The piston joins a ball nut to a hollow rod and runs in a 25 mm bore. Rear face is zero.

- Nut: body 17.98 mm to 20 mm, M16 x 1 nose from 22 to 28 mm; 2 mm oil hole at 8 mm.
- Rod: 15.9 mm body; M16 x 1 tail, 17 mm long, jams against the nose at 28 mm.
- Bore channels, top and bottom, 6.2 mm wide, 15.5 mm from the axis. Two acetal shoes, 14.94 x 5.94 x 5.5 mm, ride there and take 0.48 N m.
- Two split guide rings, 25 x 22 x 5 mm; one split magnet, 24 x 21 x 4 mm.
- Grease needle: comes in at 8 mm, from the left as seen from the rear, 25° above level, with the rod in.
- Stops 103.5 mm apart; travel between them 52 mm.

Thrust is 1,360 N. A spanner must hold the piston while the rod is tightened. 800 a year.

Travel and stops leave 51.5 mm of length, so the nut is sunk flush and the guides sit around and ahead of it.

The piston is turned from 6061-T6 to 24.4 mm, 0.3 mm clear of the bore all round. The 18 H7 nut seat, the thread and the ring grooves come from one chucking, which keeps nut and guides on one axis. One M16 x 1 thread, from 20 to 40 mm, takes the nut's nose and 12 mm of the rod's tail.

The guide rings stand 31 mm apart. Between them are the shoe pockets, milled to 9.5 mm from the axis, with 1.5 mm of wall left over the thread. Each shoe carries 480 / (2 x 13.75) = 17 N. The magnet's groove lies ahead of the shoes.

A 3.5 mm funnel leads the needle's grease to a ring groove around the nut, so the oil hole is fed at any angle. Two flats, 22 mm across, take the spanner.

CAD program (CadQuery, mm):

```python
"""Piston. The rear face is at z = 0."""

import cadquery as cq
import math

STROKE = 50
OVERTRAVEL = 1
BREAK = 0.3
BARREL_LENGTH = 127.5
BORE = 25
BLOCK_LENGTH = 20
SPIGOT_LENGTH = 8
BUMPER_THICK = 4
NUT_SEAT = 18
NUT_LENGTH = 20
NUT_THREAD = 16
PORT_ANGLE = 25
GREASE_AT, GREASE_HOLE, GREASE_FUNNEL, GREASE_GROOVE_D = 8, 2, 3.5, 19.5
FRONT_X = BLOCK_LENGTH + BARREL_LENGTH
REAR_STOP_X = BLOCK_LENGTH + SPIGOT_LENGTH + BUMPER_THICK
FRONT_STOP_X = FRONT_X - SPIGOT_LENGTH - BUMPER_THICK
PISTON_X = REAR_STOP_X + OVERTRAVEL
PISTON_D = 24.4
PISTON_LENGTH = FRONT_STOP_X - STROKE - OVERTRAVEL - PISTON_X
PISTON_FLATS, PISTON_FLAT_LENGTH = 22, 7
MAGNET_SEAT = 21
MAGNET_WIDTH = 4
MAGNET_START = 37.5
GUIDE_SEAT = 22
GUIDE_WIDTH = 5
GUIDE_STARTS = (12.5, 43.5)
GROOVE_PLAY = 0.2
SHOE_LENGTH = 15
SHOE_WIDTH = 6
SHOE_HEIGHT = 5.5
SHOE_FLOOR = 9.5
SHOE_AT = 28.5
PISTON_GROOVES = sorted([(MAGNET_START, MAGNET_WIDTH + GROOVE_PLAY, MAGNET_SEAT), *[(z, GUIDE_WIDTH + GROOVE_PLAY, GUIDE_SEAT) for z in GUIDE_STARTS]])
ROD_SIZE = 16


def half_section(*corners):
    """The face to revolve about z, from (diameter, z) corners."""
    return cq.Workplane("XZ").polyline([(d / 2, z) for d, z in corners]).close()


def make_ring(outside, bore, length):
    return cq.Workplane("XY").circle(outside / 2).circle(bore / 2).extrude(length)


piston = half_section(
    (NUT_SEAT + 2 * BREAK, 0), (PISTON_D - 2 * BREAK, 0), (PISTON_D, BREAK), (PISTON_D, PISTON_LENGTH - BREAK), (PISTON_D - 2 * BREAK, PISTON_LENGTH),
    (ROD_SIZE, PISTON_LENGTH), (NUT_THREAD, NUT_LENGTH), (NUT_SEAT, NUT_LENGTH), (NUT_SEAT, BREAK),
).revolve(360, (0, 0, 0), (0, 1, 0))

for z, width, root in PISTON_GROOVES:
    piston = piston.cut(make_ring(BORE, root, width).translate((0, 0, z)))

for way in (1, -1):
    shoe_plane = cq.Plane((0, way * SHOE_FLOOR, SHOE_AT), (0, 0, 1), (0, way, 0))
    piston = piston.cut(cq.Workplane(shoe_plane).slot2D(SHOE_LENGTH, SHOE_WIDTH).extrude(SHOE_HEIGHT))

flat_y = (PISTON_FLATS + PISTON_D) / 2
piston = piston.cut(
    cq.Workplane("XY")
    .pushPoints([(0, flat_y), (0, -flat_y)])
    .box(PISTON_D, PISTON_D, PISTON_FLAT_LENGTH, centered=(True, True, False))
)

piston = piston.cut(
    cq.Workplane("XY", origin=(0, 0, GREASE_AT)).circle(GREASE_GROOVE_D / 2).extrude((GREASE_HOLE + 1) / 2, both=True)
)

port_x, port_y = math.cos(math.radians(PORT_ANGLE)), math.sin(math.radians(PORT_ANGLE))
port_plane = cq.Plane((PISTON_D / 2 * port_x, PISTON_D / 2 * port_y, GREASE_AT), (0, 0, -1), (port_x, port_y, 0))
piston = piston.copyWorkplane(cq.Workplane(port_plane)).cskHole(GREASE_HOLE, GREASE_FUNNEL, 90, PISTON_D / 2)

result = piston
```
